- The job: close a drone battery from above and guide its release latch.
- Datum: x from the centreline, y aft, z up from the ground.
- Lower half: joint at z 23.7; outline 35 mm wide from y −32, 36.6 mm wide from y 43 to 56. Its 1.5 mm pins stand 2 mm high at (±13.6, 50).
- Deck ribs above the pack at z 35.7.
- Cells end at y 45 and, with their foam, at z 34.5. Upper tabs at x ±5 to ±11, z 27.3 to 30.3, run forward to an upright 0.8 mm board at y −27.2.
- The board's power plug reaches z 24.5 over x ±6; its USB socket, 7.5 × 2.8 mm, is centred at x 11, z 23.7.
- Latch: a 5 mm stem at (0, 50) rises from a plate whose top rests at z 14.4. Travel must end after 1.3 mm, under a thumb's 20 N. A spring 4.6 mm across stands on the stem and pushes back with up to 3.7 N.
- 50,000 a year.

This half has to stop a thumb as well as cover the cells. It is moulded in ABS with 1.1 mm walls and its top at z 35.6, just under the deck's ribs.

A tube hangs from the ceiling at (0, 50) down to z 15.7. The latch plate meets its end after exactly 1.3 mm, and 20 N on the end face is about 1.5 MPa. The bore is 5.05 mm at the ceiling and widens toward its mouth with 0.55° of draft, so one long core pin makes the guide and the spring's chamber together.

A wall, 1 mm thick at its edge and 0.2 to 0.4 mm behind the cells, keeps them off the tube. At the front a partition and four ribs hold the board, with notches for the upper tabs and half-windows for the plugs. Two bosses with holes about 1.75 mm across at the joint drop over the lower half's pins and line up the seam for ultrasonic welding.

Two flat rims would have no ridge to start the melt, and their weld couldn't be trusted to hold the lid down against the thumb's 20 N. So this half's 1.1 mm rim has an energy director along its middle, 0.3 mm high and 0.6 mm wide at its foot, broken only at the plugs' windows; the lower half's rim stays flat. Even if it welds no wider than its foot, the 57 mm of it round the wide end make 34 mm², which 20 N loads with 0.6 MPa. The welder presses until the two bosses rest on the lower half, so that the tube's end and the top come to their heights.

The part in FreeCAD (millimetres):

```python
"""Battery lid."""

import math

import FreeCAD as App
import Part
from FreeCAD import Vector

WALL, DRAFT, PLAY, LEAD_IN = 1.2, 1, 0.2, 0.3
SHUT_OFF = 3  # the lean of a window's edge where one half of the mould shuts on the other
ROOT_R = WALL / 4
SIDES = (1, -1)  # left, right
FLOOR = 12
PACK_HALF, PACK_FRONT, PACK_BACK, PACK_LOW, PACK_TOP, PACK_WALL = 17.5, -32, 56, FLOOR + WALL + 0.1, 35.6, 1.1
PACK_MID, CAP_HALF, CAP_FRONT, PACK_FLOOR = 23.7, 18.3, 43, PACK_LOW + PACK_WALL
LATCH_LIFT = 1.3
LATCH_Y = 50
LATCH_STEM = 5
CELL = (32, 70, 8.4)
CELL_FRONT = -25
PAD_T = 1.5
GUARD_T = 0.3
CELL_LOW, CELL_BACK, TAB_X, PACK_BOARD = PACK_FLOOR + PAD_T + GUARD_T, CELL_FRONT + CELL[1], (5, 11), (-27.2, -26.4)
PACK_PINS = [(s * 13.6, 50) for s in SIDES]
CONTACT_Z = PACK_MID - 2  # below the middle, so that a pack put in upside down misses the blades
RIDGE_HIGH, RIDGE_WIDE, RIDGE_TIP = 0.3, 0.6, 0.05  # the energy director, which melts away in the weld


def lean(height, angle=DRAFT):
    return abs(height) * math.tan(math.radians(angle))


def block(x0, x1, y0, y1, z0, z1):
    return Part.makeBox(abs(x1 - x0), abs(y1 - y0), abs(z1 - z0), Vector(min(x0, x1), min(y0, y1), min(z0, z1)))


def peg(x, y, d, root, tip, draft=0.6):
    """A boss or a core pin along z: d across at its tip, wider toward its root."""
    high = abs(tip - root)
    return Part.makeCone(d / 2 + lean(high, draft), d / 2, high, Vector(x, y, root), Vector(0, 0, tip - root))


def bore(x, y, d, mouth, end, draft=0.6):
    """A core pin that leaves a lead-in at the hole's mouth."""
    lead_in = peg(x, y, d + 2 * lean(end - mouth, draft) - LEAD_IN, mouth, mouth + math.copysign(1.5 * LEAD_IN, end - mouth), 45)
    return peg(x, y, d, mouth, end, draft).fuse(lead_in).removeSplitter()


def rib(x0, x1, y0, y1, root, tip, draft=DRAFT):
    """A drafted block with these sizes at its tip."""
    (x0, x1), (y0, y1) = sorted((x0, x1)), sorted((y0, y1))
    rings = []
    for z, g in ((root, lean(tip - root, draft)), (tip, 0)):
        ring = [Vector(x0 - g, y0 - g, z), Vector(x1 + g, y0 - g, z), Vector(x1 + g, y1 + g, z), Vector(x0 - g, y1 + g, z)]
        rings.append(Part.makePolygon(ring + ring[:1]))
    return Part.makeLoft(rings, True, True)


def oblong(z, half, y0, y1, r):
    corners = ((half - r, y1 - r, 0), (r - half, y1 - r, 90), (r - half, y0 + r, 180), (half - r, y0 + r, 270))
    arcs = [Part.makeCircle(r, Vector(x, y, z), Vector(0, 0, 1), a, a + 90) for x, y, a in corners]
    edges = []
    for arc, following in zip(arcs, arcs[1:] + arcs[:1]):
        edges += [arc, Part.makeLine(arc.Vertexes[-1].Point, following.Vertexes[0].Point)]
    return Part.Wire(edges)


def tub(rows, inset=0):
    """A body through rounded rectangles."""
    return Part.makeLoft([oblong(z, half - inset, y0 + inset, y1 - inset, max(r - inset, 0.4)) for z, half, y0, y1, r in rows], True, True)


def rooted(upright, z, r=ROOT_R):
    """A rib or a boss with a radius all round where it leaves a level wall at that height."""
    wall = block(-200, 200, -200, 200, z, z + math.copysign(WALL, z - upright.CenterOfMass.z))
    both = upright.fuse(wall)
    return both.makeFillet(r, [e for e in both.Edges if e.Length < 200 and abs(e.CenterOfMass.z - z) < 0.01]).cut(wall)


def pack_half(face, inset=0):
    """Half of the case, from its seam to the face at that height."""
    parts = []
    # the narrow part ends within the wide one
    for half, front, back in ((PACK_HALF, PACK_FRONT, PACK_BACK - 5), (CAP_HALF, CAP_FRONT, PACK_BACK)):
        g, end = lean(face - PACK_MID), face + (inset if face < PACK_MID else -inset)
        shape = tub([(PACK_MID, half, front, back, 2.6), (end, half - g, front + g, back - g, 2.6 - g)], inset)
        parts.append(shape.makeFillet(2.2 - inset, [e for e in shape.Edges if abs(e.CenterOfMass.z - end) < 0.01]))
    return parts[0].fuse(parts[1]).removeSplitter()


def pack_ports(face):
    """Windows for the power plug and the USB socket, from the seam toward the face at that height."""
    way = math.copysign(1, face - PACK_MID)
    return [rib(x - w, x + w, PACK_FRONT - 1, PACK_FRONT + 2, PACK_MID - way, z + way * h, SHUT_OFF) for x, z, w, h in ((0, CONTACT_Z, 6.15, 2.9), (11, PACK_MID, 3.9, 1.55))]


def pack_rooms(face):
    """The hollows of half the case, ahead of and behind the partition between the cells and their board"""
    front, rear = PACK_BOARD[1] + 0.12, CELL_FRONT - 0.3
    rooms = pack_half(face, PACK_WALL).cut(rib(-PACK_HALF, PACK_HALF, front, rear, face, PACK_MID, 0.55))

    def at_partition(at):
        return front - PLAY < at.y < rear + PLAY and abs(at.z - PACK_MID) > PLAY

    return [room.makeFillet(ROOT_R, [e for e in room.Edges if at_partition(e.CenterOfMass)]) for room in rooms.Solids]


def partition_notches(low):
    """Ways for the cells' tabs; beside them the partition stops short of the seam."""
    relief = block(-TAB_X[1] - 4, TAB_X[1] + 4, PACK_BOARD[0], CELL_FRONT + 1, PACK_MID - 0.1, PACK_MID + 0.1)
    return [relief] + [rib(s * (TAB_X[0] - 0.4), s * (TAB_X[1] + 0.4), PACK_BOARD[0], CELL_FRONT + 1, PACK_MID, low) for s in SIDES]


def board_ribs(face):
    """Four ribs ahead of the board: they and the partition take the plugs' push and pull."""
    within = pack_half(face, PACK_WALL / 2)
    return [rib(x - 0.5, x + 0.5, PACK_FRONT, PACK_BOARD[0] - 0.12, face, face + math.copysign(5, PACK_MID - face)).common(within) for x in (-12, -4, 4, 12)]


def weld_ridge():
    """The energy director along the middle of the rim."""
    def inside(foot, tip):
        """All within the case's outline, set in by foot at the rim and by tip at the ridge's edge."""
        rows = ((PACK_MID - RIDGE_HIGH, tip), (PACK_MID, foot))
        plans = ((PACK_HALF, PACK_FRONT, PACK_BACK - 5), (CAP_HALF, CAP_FRONT, PACK_BACK))  # the narrow part ends within the wide one
        narrow, wide = [tub([(z, half - g, front + g, end - g, 2.6 - g) for z, g in rows]) for half, front, end in plans]
        return narrow.fuse(wide).removeSplitter()

    middle = PACK_WALL / 2
    return inside(middle - RIDGE_WIDE / 2, middle - RIDGE_TIP / 2).cut(inside(middle + RIDGE_WIDE / 2, middle + RIDGE_TIP / 2))


case = pack_half(PACK_TOP)
case = case.cut(pack_rooms(PACK_TOP))
case = case.fuse(weld_ridge()).removeSplitter()  # before the plugs' windows, which break it
case = case.cut(pack_ports(PACK_TOP))
# The board's slot, the wall behind the cells, and the tube that guides the latch and ends its travel
case = case.cut(partition_notches(CELL_LOW + 1.5 * CELL[2] + 2))
case = case.fuse(board_ribs(PACK_TOP))
case = case.fuse(rooted(rib(-10, 10, CELL_BACK + 0.4, CELL_BACK + 1.4, PACK_TOP - 0.6, CELL_LOW + 1, 0.55), PACK_TOP - PACK_WALL))
case = case.fuse(rooted(peg(0, LATCH_Y, LATCH_STEM + 2.3, PACK_TOP - 0.6, PACK_FLOOR + LATCH_LIFT, 0.55), PACK_TOP - PACK_WALL))
case = case.cut(bore(0, LATCH_Y, LATCH_STEM + 0.05, PACK_FLOOR + LATCH_LIFT, PACK_TOP - PACK_WALL, 0.55))
case = case.fuse([rooted(peg(x, y, 3.5, PACK_TOP - 0.6, PACK_MID), PACK_TOP - PACK_WALL) for x, y in PACK_PINS])
case = case.cut([peg(x, y, 1.55, PACK_MID, PACK_TOP - 2) for x, y in PACK_PINS])

result = case.removeSplitter()
Part.show(result)
```
